A motor's front bearing is fixed endwise, and this part keeps its outer ring from moving forward. Datum: the bearing's front face, on the shaft axis.
- Bearing: 6205, outer ring 52 across; its seals and inner ring must stay untouched.
- Housing: a recess 64.4 across, its floor level with the bearing's face, with four M3 threads on a 58 circle.
- A circlip turns with the shaft in front of the inner ring and sweeps 32.5 across.
- The shaft seal's back stands 3.5 in front of the datum; it is hollow between radius 19 and 31.
- Forward thrust: 125 N from a preload spring. The pinion's 196 N pushes rearward, away from this part.
- Warm, with traces of grease. Yearly need: 20,000.

With only 3.5 mm before the seal, a flat ring under pan-head screws is the simplest answer; the rounded heads reach just into the seal's hollow. It is stamped from 1.2 mm S355, pierced and blanked, then tumbled and zinc plated.

The outside is 64, an easy fit in the 64.4 recess. The 45 bore reaches 3.5 in over the bearing's edge all round, yet stays more than 6 clear of the turning circlip. Four 3.4 holes match the threads.

Of the 125 N, each screw takes about 31 N. The push acts some 4 mm inside the screw circle, where the bearing's 1 mm corner meets its flat face. Spread round the ring, that bends it with about 500 N mm; on a 163 mm circumference and 1.2 thickness, the mean stress is 13 MPa. It is higher beside the screws, but far from the 355 MPa yield, so thicker steel would only use up room.

The part in FreeCAD (millimetres):

```python
"""Bearing retainer."""

import math
import FreeCAD as App
import Part
from FreeCAD import Vector

CLEAR = {2: 2.4, 3: 3.4, 4: 4.5, 5: 5.5}
RETAINER_D = 64
RETAINER_BORE = 45
RETAINER_T = 1.2
RETAINER_PCD = 58


def polar(r, degrees):
    return r * math.cos(math.radians(degrees)), r * math.sin(math.radians(degrees))


def circle_of(r, count, start=0):
    return [polar(r, start + k * 360 / count) for k in range(count)]


RETAINER_SCREWS = circle_of(RETAINER_PCD / 2, 4, 45)

retainer = Part.makeCylinder(RETAINER_D / 2, RETAINER_T)
retainer = retainer.cut(Part.makeCylinder(RETAINER_BORE / 2, RETAINER_T))
for x, y in RETAINER_SCREWS:
    retainer = retainer.cut(Part.makeCylinder(CLEAR[3] / 2, RETAINER_T, Vector(x, y, 0)))

result = retainer
Part.show(result)
```
